Design the body of a fanless 1.5 kW motor. It holds the stator, carries its heat to the air and joins two end shields. Lengths count from its front end.

1. Front shield: 109.92 mm spigot, 3 mm long. Back shield: starts at 105 mm, with a spigot of about 106 mm.
2. Stator: steel, 110 mm across, from 24 to 74 mm, put in from the front. A keyway 4 mm wide and 3 mm deep faces down. Windings may reach 130 °C, and it must not turn under 11.4 N m.
3. Four M6 tie screws run the full length at (−33, 55.5), (−55.5, −33), (33, −55.5) and (55.5, 33) mm.
4. Three M14 × 1.5 cable glands point up at 93 mm, 21 mm apart.
5. Outside: 130 mm square at most. Four M8 screws go through the front shield's flange from behind, at 45° on a 145 mm circle. The corners stay free along the whole length for their 16 mm washers and the key.

Dusty halls up to 40 °C. 600 bodies a year.

The outside and the screw channels are the same along the whole length, so an extrusion gives them, and fine ribs besides, for the price of a die. 6063-T6 extrudes well and conducts heat. It is sawn to 105 mm and bored from both ends.

The profile is 125 mm across, with notched corners and material kept round the tie screws. Its sides have sunk panels; 4.5 mm of wall remain there. The middle of the top stays flat for the glands.

The stator is shrunk in, which holds it and gives heat a direct way out. From 20 to 130 °C, aluminium outgrows steel by 110 mm × 11 × 10⁻⁶ × 110 = 0.13 mm. The seat is therefore 0.15 mm under size and still just grips when hot. A 4 mm pin from below, in the keyway, backs it up. It is needed: at the loose end of U7 the seat is only 0.131 mm under size, and with body and stator both at 130 °C the grip is gone. The pin then takes the 11.4 N m alone, 207 N at 55 mm, which is 16.5 MPa in shear.

In front the bore is 110 mm, so the stator enters freely once the housing is hot. Behind the seat it narrows to 106 mm, a step that sets the stator's depth.

CAD program (FreeCAD, mm):

```python
"""Motor housing. Its axis is z, and y points up. The front end is at z = -58; the brief's lengths count from there toward -z."""

import math
import FreeCAD as App
import Part
from FreeCAD import Vector

CLEAR = {2.5: 2.9, 3: 3.4, 4: 4.5, 5: 5.5, 6: 6.6, 8: 9, 10: 11}
DOWEL_FIT = 0.02  # a dowel's hole is so much under in the piece that keeps it, and over in the other

MOTOR_FACE = -46
MOTOR_FLANGE_T = 12
MOTOR_W, MOTOR_LOBE, MOTOR_ROUND, MOTOR_EDGE_R, MOTOR_NOTCH_R = 125, 77, 124, 1.5, 3.5
MOTOR_FRONT = MOTOR_FACE - MOTOR_FLANGE_T
MOTOR_BACK = -163
PANEL_STEPS = [(53, 1.5), (45, 3)]  # width and depth of the sides' sunk panel
RIB_PITCH, RIB_W, RIB_DEPTH, RIBS = 2.4, 1.2, 0.5, 4
TIE_SCREWS = [(-33, 55.5), (-55.5, -33), (33, -55.5), (55.5, 33)]  # M6
GLAND_Z, GLANDS = -151, (-21, 0, 21)  # M14 x 1.5
STATOR_OD = 110
STATOR_FROM = -132
STATOR_TO = -82
MOTOR_CORE = 104
BACK_SPIGOT = 106
STATOR_SEAT = STATOR_OD - 0.15  # the middle of U7: the housing is shrunk on at 150 C, and at this size still just grips at 130 C
STATOR_PIN_D = 4
STATOR_PIN_L = 10
STATOR_PIN_Z = (STATOR_FROM + STATOR_TO) / 2
MOTOR_BORE_SECTION = [
    (0, MOTOR_BACK), (BACK_SPIGOT + 1, MOTOR_BACK), (BACK_SPIGOT, MOTOR_BACK + 0.5), (BACK_SPIGOT, STATOR_FROM), (STATOR_SEAT, STATOR_FROM),
    (STATOR_SEAT, STATOR_TO), (STATOR_OD, STATOR_TO + 1), (STATOR_OD, MOTOR_FRONT - 0.5), (STATOR_OD + 1, MOTOR_FRONT), (0, MOTOR_FRONT)]

Z = Vector(0, 0, 1)


def half_section(section):
    points = [Vector(d / 2, 0, z) for d, z in section]
    return Part.Face(Part.makePolygon(points + points[:1]))


def turned(section):
    return half_section(section).revolve(Vector(0, 0, 0), Z, 360)


def rectangle(x, y, length, width):
    """A flat rectangle centred on x, y."""
    return Part.makePlane(length, width, Vector(x - length / 2, y - width / 2, 0))


def disc(x, y, radius):
    return Part.Face(Part.Wire(Part.makeCircle(radius, Vector(x, y, 0))))


def motor_outline():
    side, lobe = MOTOR_W / 2, MOTOR_LOBE / 2
    edge_side, edge_lobe = side - MOTOR_EDGE_R, lobe - MOTOR_EDGE_R
    # centre of the notch's fillet, which touches the lobe's flank and the round body
    notch_y = lobe + MOTOR_NOTCH_R
    notch_x = math.sqrt((MOTOR_ROUND / 2 + MOTOR_NOTCH_R) ** 2 - notch_y ** 2)
    angle = math.degrees(math.atan2(notch_y, notch_x))
    quarter = [
        Part.makeLine(Vector(side, -edge_lobe, 0), Vector(side, edge_lobe, 0)),
        Part.makeCircle(MOTOR_EDGE_R, Vector(edge_side, edge_lobe, 0), Z, 0, 90),
        Part.makeLine(Vector(edge_side, lobe, 0), Vector(notch_x, lobe, 0)),
        Part.makeCircle(MOTOR_NOTCH_R, Vector(notch_x, notch_y, 0), Z, 180 + angle, 270),
        Part.makeCircle(MOTOR_ROUND / 2, Vector(0, 0, 0), Z, angle, 90 - angle),
        Part.makeCircle(MOTOR_NOTCH_R, Vector(notch_y, notch_x, 0), Z, 180, 270 - angle),
        Part.makeLine(Vector(lobe, notch_x, 0), Vector(lobe, edge_side, 0)),
        Part.makeCircle(MOTOR_EDGE_R, Vector(edge_lobe, edge_side, 0), Z, 0, 90),
    ]
    edges = [e.rotated(Vector(0, 0, 0), Z, 90 * k) for k in range(4) for e in quarter]
    return Part.Face(Part.Wire(edges))


def motor_profile():
    """The extrusion: sunk side panels, and fine ribs beside them and in the corner notches."""
    cuts = []
    for width, depth in PANEL_STEPS:
        for x in (MOTOR_W / 2, -MOTOR_W / 2):
            cuts.append(rectangle(x, 0, 2 * depth, width))
    for k in range(RIBS):
        inset = 2.6 + k * RIB_PITCH
        for sx in (-1, 1):
            for sy in (-1, 1):
                cuts.append(rectangle(sx * MOTOR_W / 2, sy * (MOTOR_LOBE / 2 - inset), 2 * RIB_DEPTH, RIB_W))
                cuts.append(rectangle(sx * MOTOR_LOBE / 2, sy * (MOTOR_W / 2 - inset), 2 * RIB_DEPTH, RIB_W))
                cuts.append(rectangle(sx * (MOTOR_W / 2 - inset), sy * MOTOR_LOBE / 2, RIB_W, 2 * RIB_DEPTH))
    cuts.append(disc(0, 0, MOTOR_CORE / 2))
    for x, y in TIE_SCREWS:
        cuts.append(disc(x, y, CLEAR[6] / 2))
    return motor_outline().cut(cuts).Faces[0]


profile = motor_profile().translated(Vector(0, 0, MOTOR_BACK))
housing = profile.extrude(Vector(0, 0, MOTOR_FRONT - MOTOR_BACK))
housing = housing.cut(turned(MOTOR_BORE_SECTION))
for x in GLANDS:
    housing = housing.cut(Part.makeCylinder(14 / 2, 20, Vector(x, MOTOR_W / 2, GLAND_Z), Vector(0, -1, 0)))
housing = housing.cut(Part.makeCylinder(
    (STATOR_PIN_D - DOWEL_FIT) / 2, STATOR_PIN_L, Vector(0, -MOTOR_W / 2, STATOR_PIN_Z), Vector(0, 1, 0)))

result = housing.removeSplitter()
Part.show(result)
```
